A robot joint is locked by a pin that rises into the path of a star wheel on the motor shaft. Please design the pin.

Its axis is parallel to the shaft, 21 mm away. Heights are from the joint's centre. A hardened bush with a Ø5 bore guides it from z = 4 to 13.5; the motor's winding begins at z = 3. The star's arms reach out to an 18.8 mm radius and lie between z = 17 and 18.5. A coil spring, Ø6.8 inside and Ø7.7 outside, stands round the bush and lifts the pin by 3 mm; it gives 1.65 N with the pin down. A solenoid's Ø2 rod pushes the pin down again, and its tip then stands at z = 22.

Once caught, the star slips at 0.31 Nm, but it can arrive at 3,030 rpm. Three per robot, 12,000 a year.

The steady load is small: 0.31 Nm at 18 mm is 17 N. The blow at full speed and the sliding in the bush decide the material, so the pin is turned from 42CrMo4, hardened and ground.

The shank is Ø4.96 for the Ø5 bore. It ends at z = 4.5 when down, clear of the winding, and still has about 5.7 mm of guidance when raised.

The head is Ø8 and 2 mm high, which gives the spring a seat and reaches 1.8 mm under the star's arms. Down, its top is at z = 16, 1 mm below the star. Raised, it spans z = 17 to 19 and covers the arms' whole thickness.

The solenoid must push from beyond the star. A Ø3 neck, 6 mm long, runs up past the arm tips with 0.7 mm to spare and meets the rod at z = 22. A 0.4 mm radius eases its root.

CAD program (FreeCAD, mm):

```python
"""Small brake pin. Here z = 0 lies under its head, which is at z = 14 from the joint's centre when the pin is down."""

import FreeCAD as App
import Part
from FreeCAD import Vector
import math

SLIP = 0.02  # on the radius of a pilot
BREAK = 0.3  # lead-in chamfer on small or thin pieces

# the joint
gear_face = -24.5
stack, winding, coil_start = 13, 4, 6.5
bearing_width = 5

# the pin
shank, head, head_height = 2.5, 4, 2
neck, neck_length, short = 1.5, 6, 0.5
neck_round = 0.4
guide_sink = 0.5  # the pin's bush
spring_fitted = 3.5  # 0.55 N with the brake set, 1.65 N released

# the stack of the joint, from the gear to the pin
stack_start = gear_face + coil_start + winding
rear_bearing = stack_start + stack + winding + 1
carrier_top = rear_bearing + bearing_width + 2
pin_head = carrier_top - guide_sink + spring_fitted

foot, top = rear_bearing + short - pin_head, head_height + neck_length
shank_r = shank - SLIP

# half section in the XZ plane
lower = Part.makePolygon([
    Vector(0, 0, foot),
    Vector(shank_r - BREAK, 0, foot),
    Vector(shank_r, 0, foot + BREAK),
    Vector(shank_r, 0, 0),
    Vector(head, 0, 0),
    Vector(head, 0, head_height - BREAK),
    Vector(head - BREAK, 0, head_height),
    Vector(neck + neck_round, 0, head_height),
])
mid = neck_round * (1 - math.sqrt(0.5))
fillet = Part.Arc(
    Vector(neck + neck_round, 0, head_height),
    Vector(neck + mid, 0, head_height + mid),
    Vector(neck, 0, head_height + neck_round),
).toShape()
upper = Part.makePolygon([
    Vector(neck, 0, head_height + neck_round),
    Vector(neck, 0, top - BREAK),
    Vector(neck - BREAK, 0, top),
    Vector(0, 0, top),
    Vector(0, 0, foot),
])
section = Part.Face(Part.Wire(lower.Edges + [fillet] + upper.Edges))

result = section.revolve(Vector(0, 0, 0), Vector(0, 0, 1), 360)
Part.show(result)
```
